A 400 L spray tank has a flat floor of 1.9 mm stainless 304, and an electrical box sits close beneath it. Keep that floor from sagging on to the box's lid screws, which are 2.8 mm below.

Positions are from the tank's front wall and its centre line. The stiffener's line is at 200 mm, running across the tank. The side walls are 896.2 mm apart inside. Rubber pads carry the floor at 434 mm to each side, and the next support across the floor is at 400 mm. Two lower pads, 246 mm to each side, touch the floor only once it has sunk by 0.5 mm. The liquid stands 540 mm deep, and bumps double its weight.

All liquid must drain to a sump behind this line. Spray chemicals of every kind are in contact with it. We make 300 tanks a year.

The stiffener carries a strip 200 mm wide. With bumps the liquid presses with 10.6 kPa, so the line load is 2.1 N/mm. Over the 867 mm between the outer pads that makes about 200 N m; I don't count on the lower ones.

I fold 1.9 mm stainless 304, the floor's own material, so it welds without trouble and resists the same chemicals. The web is 60 mm high, with a 25 mm flange along its top. Together with a 40 mm strip of floor it has about 139,000 mm⁴. That gives 50 MPa and a sag of 0.6 mm under the line. Midway to the supports on either side, the floor adds its own sag over 200 mm: 1.8 mm at most, counted as free to turn at both edges. With half of the stiffener's 0.6 mm that makes 2.1 mm, still inside 2.8 mm. A flat bar without the flange would have a thin free edge in compression.

It is 896.2 mm long and is welded to both walls as well as the floor. Notches of 15 mm radius, at both ends and 150 mm to each side of the middle, let the liquid pass to the sump.

The part in FreeCAD (millimetres):

```python
"""Floor rib. Welded to the floor and both sides. With 400 L and bumps the floor sags 0.6 under it between the outer pads, and stays clear of the electrical box; the notches let it drain.

x runs across the tank, y up from the floor's upper face, and z toward the front wall. The origin is on the tank's centre line, 200 from the front wall."""

import FreeCAD as App
import Part
from FreeCAD import Vector
from math import cos, radians, sin

sheet_mid = 1.9
tank_w = 900
tank_t = sheet_mid
tank_bend = 3
rib_h = 60
rib_flange = 25


def rounds(d, spots, z0, z1):
    """Bosses or holes along z."""
    return [Part.makeCylinder(d / 2, abs(z1 - z0), Vector(x, y, min(z0, z1))) for x, y in spots]


def folded(h, flange, t, radius, x):
    """Section of a sheet folded once, square to x; the radius is inside."""
    outer = radius + t
    cy, cz = h - outer, outer

    def at(y, z):
        return Vector(x, y, z)

    def middle(r):
        return at(cy + r * cos(radians(45)), cz - r * sin(radians(45)))

    edges = [
        Part.LineSegment(at(0, 0), at(cy, 0)),
        Part.Arc(at(cy, 0), middle(outer), at(h, cz)),
        Part.LineSegment(at(h, cz), at(h, flange)),
        Part.LineSegment(at(h, flange), at(h - t, flange)),
        Part.LineSegment(at(h - t, flange), at(h - t, cz)),
        Part.Arc(at(h - t, cz), middle(radius), at(cy, t)),
        Part.LineSegment(at(cy, t), at(0, t)),
        Part.LineSegment(at(0, t), at(0, 0)),
    ]
    return Part.Face(Part.Wire([e.toShape() for e in edges]))


half = tank_w / 2

p = folded(rib_h, rib_flange, tank_t, tank_bend, tank_t - half).extrude(Vector(2 * (half - tank_t), 0, 0))
for notch in rounds(30, [(s * x, 0) for s in (-1, 1) for x in (half / 3, half - tank_t)], 0, tank_t):
    p = p.cut(notch)

result = p.removeSplitter()
Part.show(result)
```
